This is the middle of three dish trays on an indoor food delivery robot; it holds 10 kg of crockery, keeps half a litre of spilled soup off the structure, and takes a 50 N hand on its rim, 215 mm from the centre. With the centre of the supporting plate's top face as datum (x sideways), it lies on that flat plate, 372 mm wide in x and 396 mm long in y, with clearance holes at x ±140, y ±86 over M3 nuts; the rack's two uprights, 52 mm wide, pass it from x ±197 outward, and a cover strip on each one's inner face begins 12.8 mm above the datum. It is wiped daily with detergent, and 200 are needed a year.

The tray must be a closed dish although two uprights cut into its edge. I form it from ABS over a raised tool, to a 2.5 mm wall, and rout the holes and notches; at 200 a year a mould for a 450 mm part would not pay. The sides have 3 degrees of draft so that it comes off the tool.

The dish is 10 mm deep and holds about 1.3 litres. Its sides are cut in to x ±190, so a lip about 6 mm wide runs on between the dish and each notch. The rim stands 12.5 mm above the plate, just under the cover strips. The notches are 56 mm wide, 2 mm clear on each side of an upright.

Outside, the rim hangs 17.5 mm below the plate's face and stiffens the edge. At front and back a hand presses only 17 mm beyond the plate. Four countersunk M3 screws leave the floor flat. Their holes pierce the dish, so the heads must be bedded in neutral silicone to keep soup from seeping through.

CAD program (FreeCAD, mm):

```python
"""Middle tray. z = 0 is the rim's foot, 17.5 mm below the supporting plate's top face."""

import math
import FreeCAD as App
import Part
from FreeCAD import Vector

WALL = 2.5  # formed ABS shells
RACK_R, RIM_EDGE, FLOOR_EDGE, DRAFT = 225, 5, 3, 3
TRAY_H = 30
TRAY_DEEP = 10
TRAY_FLOOR_R = 202
TRAY_SCREWS = [(x, y) for x in (-140, 140) for y in (-86, 86)]
LIP_X = 190
LIP_CORNER = 60
CORE_X = 197
CORE_PLAY = 0.5
UPRIGHT_W = 52
NOTCH_R, NOTCH_GAP = 3.5, 2  # corners of the trays' notches and their room beside an upright
CLEAR = {3: 3.4, 4: 4.5, 5: 5.5, 6: 6.6, 8: 9, 12: 12.5}  # clearance holes
SINK_D = 6.72


def tan(degrees):
    return math.tan(math.radians(degrees))


def upright_notches():
    width, length, height = UPRIGHT_W, UPRIGHT_W + 2 * NOTCH_GAP, TRAY_H + 1
    notches = []
    for side in (-1, 1):
        x = side * (CORE_X - CORE_PLAY + UPRIGHT_W / 2)
        box = Part.makeBox(width, length, height, Vector(x - width / 2, -length / 2, 0))
        corners = [e for e in box.Edges if abs(e.Length - height) < 0.01]
        notches.append(box.makeFillet(NOTCH_R, corners))
    return notches


def dish_outline(grow, z):
    """The dish's outline, a circle with two flats and rounded corners, grown by an offset."""
    # the corners' centres stay in place as the outline grows
    cx = LIP_X - LIP_CORNER
    reach = TRAY_FLOOR_R - LIP_CORNER
    cy = math.sqrt(reach**2 - cx**2)
    turn = math.atan2(cy, cx)
    flat, corner, radius = LIP_X + grow, LIP_CORNER + grow, TRAY_FLOOR_R + grow
    mx, my = cx + corner * math.cos(turn / 2), cy + corner * math.sin(turn / 2)
    jx, jy = radius * math.cos(turn), radius * math.sin(turn)

    def arc(a, b, c):
        return Part.Arc(Vector(*a, z), Vector(*b, z), Vector(*c, z)).toShape()

    def line(a, b):
        return Part.LineSegment(Vector(*a, z), Vector(*b, z)).toShape()

    return Part.Wire([
        line((flat, -cy), (flat, cy)),
        arc((flat, cy), (mx, my), (jx, jy)),
        arc((jx, jy), (0, radius), (-jx, jy)),
        arc((-jx, jy), (-mx, my), (-flat, cy)),
        line((-flat, cy), (-flat, -cy)),
        arc((-flat, -cy), (-mx, -my), (-jx, -jy)),
        arc((-jx, -jy), (0, -radius), (jx, -jy)),
        arc((jx, -jy), (mx, -my), (flat, -cy)),
    ])


def middle_tray_form(wall=0, past=0):
    top, floor, shrink = TRAY_H - wall, TRAY_H - TRAY_DEEP - wall, wall - wall * tan(DRAFT)
    form = Part.makeCone(
        RACK_R - wall + past * tan(DRAFT),
        RACK_R - wall - top * tan(DRAFT),
        top + past,
        Vector(0, 0, -past),
    )
    dish = Part.makeLoft(
        [
            dish_outline(shrink, floor),
            dish_outline(shrink + TRAY_H * tan(DRAFT), floor + TRAY_H),
        ],
        True,
        True,
    )
    form = form.cut(dish)
    form = form.makeFillet(RIM_EDGE - wall, [e for e in form.Edges if abs(e.CenterOfMass.z - top) < 0.01])
    form = form.makeFillet(FLOOR_EDGE + wall, [e for e in form.Edges if abs(e.CenterOfMass.z - floor) < 0.01])
    return form


tray = middle_tray_form().cut(middle_tray_form(WALL, 5))
for notch in upright_notches():
    tray = tray.cut(notch)

down = Vector(0, 0, -1)
for x, y in TRAY_SCREWS:
    place = Vector(x, y, TRAY_H - TRAY_DEEP)
    tray = tray.cut(Part.makeCylinder(CLEAR[3] / 2, 2 * WALL, place, down))
    tray = tray.cut(Part.makeCone(SINK_D / 2, 0, SINK_D / 2, place, down))

result = tray.removeSplitter()
Part.show(result)
```
